Compressed air opens a spindle's tool grip by pushing a piston down. This part contains the air and closes the spindle at the top. Heights count from the face it stands on.

- A ring of 34.95 mm diameter rises 1.5 mm from that face and locates it.
- Piston: 31.9 mm in diameter, for a 32 mm bore, 10 mm high. Its top rests against this part at 29, and it moves down 1.5 mm. An O-ring of 1.5 mm cord seals it at mid height, and goes in from below.
- Air: 6 to 8 bar, sometimes with condensate, through a fitting with a 4 mm long M5 thread on the axis above.
- Four M3 screws on a 41 mm circle pass from top to bottom and hold it down.
- A neighbour limits the outside to 49 mm diameter.
- It works at each tool change; 30 a year.

At 8 bar the piston area of 804 mm² gives 643 N, or 161 N on each of the four screws. That is light work, so corrosion and the seal's running surface decide. I turn the cylinder from 303 stainless, fine bore it and passivate it; condensate will not roughen the bore.

The outside is 48 mm, the bore 32 mm. The 8 mm wall has room for the 3.4 mm screw holes, with 2.8 mm left towards the bore and 1.8 mm outside.

The bore ends at 29, where the closed top stops the piston. The top is 8 mm thick, twice the fitting's thread, and makes the part 37 mm high.

At the lower end a 35 mm recess, 1.7 mm deep, fits over the locating ring. Above it the bore narrows from 33 to 32 mm over 1.5 mm, which eases the O-ring in without cutting it. Were the recess only as deep as the ring is high, then with 0.1 mm of tolerance on each, the cylinder could stand on the ring, up to 0.2 mm off its face. The extra 0.2 mm of depth lets it reach its face even then.

The part in OpenSCAD (millimetres):

```openscad
// Release cylinder. The face it stands on lies at z = 115, as z counts from the spindle's own origin.
// It shuts the spindle above, so that no air flows out there; the room under the piston is open to the spindle's inside, whose 0.3 bar cost the piston 24 N.

$fn = 96;
eps = 0.01;

CLEAR_3 = 3.4;
LEAD_IN = 0.5;
COLLAR_D = 48;
TIE_PCD = 41;
CARRIER_Z1 = 115;
CYLINDER_Z1 = 152;
PISTON_D = 32;
PISTON_Z = 134;
PISTON_H = 10;
PISTON_SPRING_Z = CARRIER_Z1 + 1.5;
PISTON_TOP = PISTON_Z + PISTON_H;
STOP_FLANGE_D = 35;
RECESS_Z1 = PISTON_SPRING_Z + 0.2;  // clear of the locating ring's top, so that the cylinder stands on its face

// Each profile runs upwards through points of (diameter, z).
OUTSIDE = [
    [COLLAR_D - 2 * LEAD_IN, CARRIER_Z1],
    [COLLAR_D, CARRIER_Z1 + LEAD_IN],
    [COLLAR_D, CYLINDER_Z1 - LEAD_IN],
    [COLLAR_D - 2 * LEAD_IN, CYLINDER_Z1]
];
BORE = [
    [STOP_FLANGE_D, CARRIER_Z1 - eps],
    [STOP_FLANGE_D, RECESS_Z1],
    [PISTON_D + 1, RECESS_Z1],
    [PISTON_D, RECESS_Z1 + 1.5],
    [PISTON_D, PISTON_TOP],
    [5, PISTON_TOP],
    [5, CYLINDER_Z1 + eps]
];

// Revolves a profile of (diameter, z) about z, solid to the axis.
module turned(profile) {
    rotate_extrude()
        polygon([
            [0, profile[0][1]],
            for (p = profile) [p[0] / 2, p[1]],
            [0, profile[len(profile) - 1][1]]
        ]);
}

module tie_holes() {
    for (k = [0:3])
        rotate([0, 0, 22.5 + 90 * k])
            translate([TIE_PCD / 2, 0, CARRIER_Z1 - eps])
                cylinder(d = CLEAR_3, h = CYLINDER_Z1 - CARRIER_Z1 + 2 * eps);
}

difference() {
    turned(OUTSIDE);
    turned(BORE);
    tie_holes();
}
```
